Dirty water from a floor-drying squeegee is collected under vacuum. Datum: x from the middle, y from the drive axle toward the tail, z from the ground, in mm.

- Holds at least 18 l below its level switch.
- Rests on another tank, whose top rises from z 672 at x −105 to z 686 at x 198. Beyond x −105 there is free room below for a drain.
- Side walls at x ±205. Screw ends stand in from them to x ±202.7 at z 809 and to x −196.5 and 198 at z 829; above z 850 the lid's hinge brackets and a vent tube come in as far as x 173. Leans on a wall at y 159; foam pads press it from y −190.
- Top at most z 965, with a hand-sized opening for rinsing, 190 mm across.
- Two 38 mm hoses enter from behind at x −40 and 58, z 917, in seals for 50 mm holes. The switch needs a 23 mm hole in front.
- 0.12 bar vacuum, dirty detergent water.
- 1,000 a year.

A closed hollow body of this size in one piece, at 1,000 a year, suits rotation moulding: its mould is cheap, and there is no seam to leak. Polyethylene bears the detergents.

The floor follows the tank below and falls 14 mm toward the low side, where a 40 mm hole takes the drain. With the switch at z 855 it holds about 21 l, and the water stays 37 mm below the hose ports.

Vacuum sets the wall at 7 mm. The floor is the largest wall. Taken as a clamped plate of 382 × 331 mm, it sees about 10 MPa with the tank empty and rises by some 8 mm. Creep over a long shift still has to be tested.

Corners are rounded by 24 mm along the section and 16 mm at the ends, so that the powder covers them evenly. The body is 396 mm wide, which leaves 7 mm a side to the walls, but only 4.7 mm to the screw ends at z 809, for the process's scatter. From z 810 up its shoulders slope in, clear of the screws, brackets and tube there. All openings are cut afterwards.

The model, in CadQuery:

```python
"""Recovery tank."""

import cadquery as cq

UP = (0, 0, 1)
DOWN = (0, 0, -1)
NOSE = (0, -1, 0)
TAIL = (0, 1, 0)
BULKHEAD_Y = 159
TANK_WALL, TANK_R, TANK_EDGE = 7, 24, 16  # radii of the section and of its two ends
TANK_X = 198
TANK_Y = (-186, BULKHEAD_Y)
TANK_TOP = 962
FALL = ((-105, 672), (TANK_X, 686))  # x, z: the recovery tank's floor falls toward its drain, and lies on the clean tank
SHOULDER = ((TANK_X, 810), (122, TANK_TOP))
DIRTY_TANK = ((-TANK_X, FALL[0][1]), *FALL, *SHOULDER, *((-x, z) for x, z in reversed(SHOULDER)))  # 21 l to its switch
MANHOLE_Y, MANHOLE_D = -20, 190
PORTS = {"suction": (-40, 917), "vacuum": (58, 917), "fill": (-60, 622)}  # x, z in the tanks' rear walls
LEVELS = {"clean low": (-100, 495), "clean full": (100, 646), "dirty full": (-100, 855)}
DRAIN = (-146, 96)


def tank(section, inset=0.0):
    outline = cq.Wire.makePolygon([cq.Vector(x, z, 0) for x, z in section], close=True)
    if inset:
        outline = outline.offset2D(-inset)[0]
    profile = cq.Sketch().face(outline).vertices().fillet(TANK_R - inset).reset()
    return (
        cq.Workplane("XZ", origin=(0, TANK_Y[1] - inset, 0))
        .placeSketch(profile)
        .extrude(TANK_Y[1] - TANK_Y[0] - 2 * inset)
        .faces("|Y")
        .edges()
        .fillet(TANK_EDGE - inset)
    )


PORT_HOLE = 50
LEVEL_HOLE = 23
DRAIN_HOLE = 40
port_hole = lambda name: (TAIL, (PORTS[name][0], TANK_Y[1], PORTS[name][1]), PORT_HOLE)
level_hole = lambda name: (NOSE, (LEVELS[name][0], TANK_Y[0], LEVELS[name][1]), LEVEL_HOLE)
DIRTY_OPENINGS = [port_hole("suction"), port_hole("vacuum"), level_hole("dirty full"), (DOWN, (*DRAIN, FALL[0][1]), DRAIN_HOLE), (UP, (0, MANHOLE_Y, TANK_TOP), MANHOLE_D)]

shell = tank(DIRTY_TANK).cut(tank(DIRTY_TANK, TANK_WALL))
for way, place, d in DIRTY_OPENINGS:
    shell = shell.cut(cq.Workplane(cq.Plane(origin=place, normal=way)).circle(d / 2).extrude(-(TANK_WALL + 1)))

result = shell
```
